Design the outer end of a robot arm, which carries two ball studs for a pair of rods. It's for 240 arms a year.

The arm is a carbon tube, 60 outside and 55 inside. Take the tube's axis and its end as datum. The ball line runs across the arm, 12 mm beyond the tube's end and 25 mm below its axis, with the balls' centres 50 mm to either side. A stud has an M8 thread of 16 overall, a ground pilot of 9 x 3 and a hexagon of 13; its ball's centre is 18 mm above its shoulder. The rods pull with up to 600 N each, in changing directions, and at worst one ball takes it alone. Every gram here has to be accelerated at up to 15 g. The joint to the tube is never opened.

Ball centres at 50 and studs of 18 put the two seats 64 mm apart, so that becomes the cap's width. It has a round top of 64, which covers the tube's end, and a square chin that reaches 35 below the axis, which leaves 5.5 mm of metal under the studs' bores. It is milled from 6061 and anodised. The chin's corners are rounded by only 2. A radius of 5 would take that metal away at the bores' mouths: the flat would end 5 mm under a stud's axis, and the hexagon of 13 would overhang it by 1.5 mm, or by 2.5 if it stops with a corner down, on the side where a downward pull presses it. With 2 the flat reaches 8 mm under the axis, past the hexagon's corners at 7.5.

A spigot of 54.8, 32 long, is bonded into the tube with 0.1 mm of glue all round. One rod pulling alone, at worst square to the 56 mm between its ball and the tube's axis, twists it with 600 × 56 = 34 N m. Over 5,500 mm² at a radius of 27.4 that is 0.2 MPa, so the bond isn't what limits it. But the tube's other end is closed too: without a vent, the spigot would squeeze the air inside by a tenth as it goes in, and the air would blow out through the wet glue. So the cap has a 3 mm hole through the middle of its end wall, which is stopped with a drop of glue once the bond has set.

To save mass the spigot is bored to 47, and a pocket of 34 runs on until 4 mm of end wall is left. It keeps nearly 7 mm from the studs' holes. Each seat has a 9 mm bore for the pilot, so that the thread doesn't decide where the ball stands.

CAD program (CadQuery, mm):

```python
"""Elbow cap. Origin on the tube's axis, level with the ball line and so 12 beyond the tube's end; z into the tube, y down to the ball line."""

import cadquery as cq

ARM_TUBE, ARM_WALL, BOND_GAP = 60, 2.5, 0.1
BALL_DROP = 25  # the elbow balls hang under the tube's axis
ARM_SPIGOT_L = 32
ARM_SPIGOT_BORE = 47
ARM_SPIGOT = ARM_TUBE - 2 * ARM_WALL - 2 * BOND_GAP
COLLAR, ELBOW_T, ELBOW_CHIN, ELBOW_CORNER, ELBOW_POCKET, ELBOW_FLOOR = 64, 24, 35, 2, 34, 4  # the corner is small, to leave the studs' hexagons their whole seat
ELBOW_VENT = 3  # lets the air out as the spigot goes into the tube; stopped with glue once the bond has set
STUD_THREAD = 8
STUD_L = 16
STUD_PILOT = 9
STUD_PILOT_DEPTH = 4
LEAD = 0.5  # lead-in chamfer
PITCH = {3: 0.5, 4: 0.7, 5: 0.8, 6: 1, 8: 1.25, 10: 1.5, 16: 2}
TAP_DRILL = {3: 2.5, 4: 3.3, 5: 4.2, 6: 5, 8: 6.8, 10: 8.5, 16: 14}

STUD_DEPTH = STUD_L + 2
DRILL_DEPTH = STUD_DEPTH + 3 * PITCH[STUD_THREAD]  # a blind thread, drilled three pitches deeper

stud_seat = (
    cq.Workplane("XY", origin=(COLLAR / 2, BALL_DROP, 0))
    .polyline([
        (0, 0),
        (0, STUD_PILOT / 2 + LEAD),
        (-LEAD, STUD_PILOT / 2),
        (-STUD_PILOT_DEPTH, STUD_PILOT / 2),
        (-STUD_PILOT_DEPTH, STUD_THREAD / 2),
        (-STUD_DEPTH, STUD_THREAD / 2),
        (-STUD_DEPTH, TAP_DRILL[STUD_THREAD] / 2),
        (-DRILL_DEPTH, TAP_DRILL[STUD_THREAD] / 2),
        (-DRILL_DEPTH, 0),
    ])
    .close()
    .revolve(360, (0, 0), (1, 0))
)

spigot = (
    cq.Workplane("XY")
    .circle(ARM_SPIGOT / 2)
    .extrude(ELBOW_T / 2 + ARM_SPIGOT_L)
    .faces(">Z").edges().chamfer(LEAD)
)

cap = (
    cq.Workplane("XY", origin=(0, 0, -ELBOW_T / 2))
    .moveTo(-COLLAR / 2, 0)
    .threePointArc((0, -COLLAR / 2), (COLLAR / 2, 0))
    .lineTo(COLLAR / 2, ELBOW_CHIN)
    .lineTo(-COLLAR / 2, ELBOW_CHIN)
    .close()
    .extrude(ELBOW_T)
    .edges("|Z and >Y").fillet(ELBOW_CORNER)
    .faces("<Z").edges().chamfer(2 * LEAD)
    .union(spigot)
    .faces(">Z").workplane(origin=(0, 0, 0)).hole(ARM_SPIGOT_BORE, ARM_SPIGOT_L)
    .faces(">Z").workplane(origin=(0, 0, 0)).hole(ELBOW_POCKET, ARM_SPIGOT_L + ELBOW_T - ELBOW_FLOOR)
    .faces(">Z").workplane(origin=(0, 0, 0)).hole(ELBOW_VENT, ARM_SPIGOT_L + ELBOW_T)
    .cut(stud_seat)
    .cut(stud_seat.mirror("YZ"))
)

result = cap
```
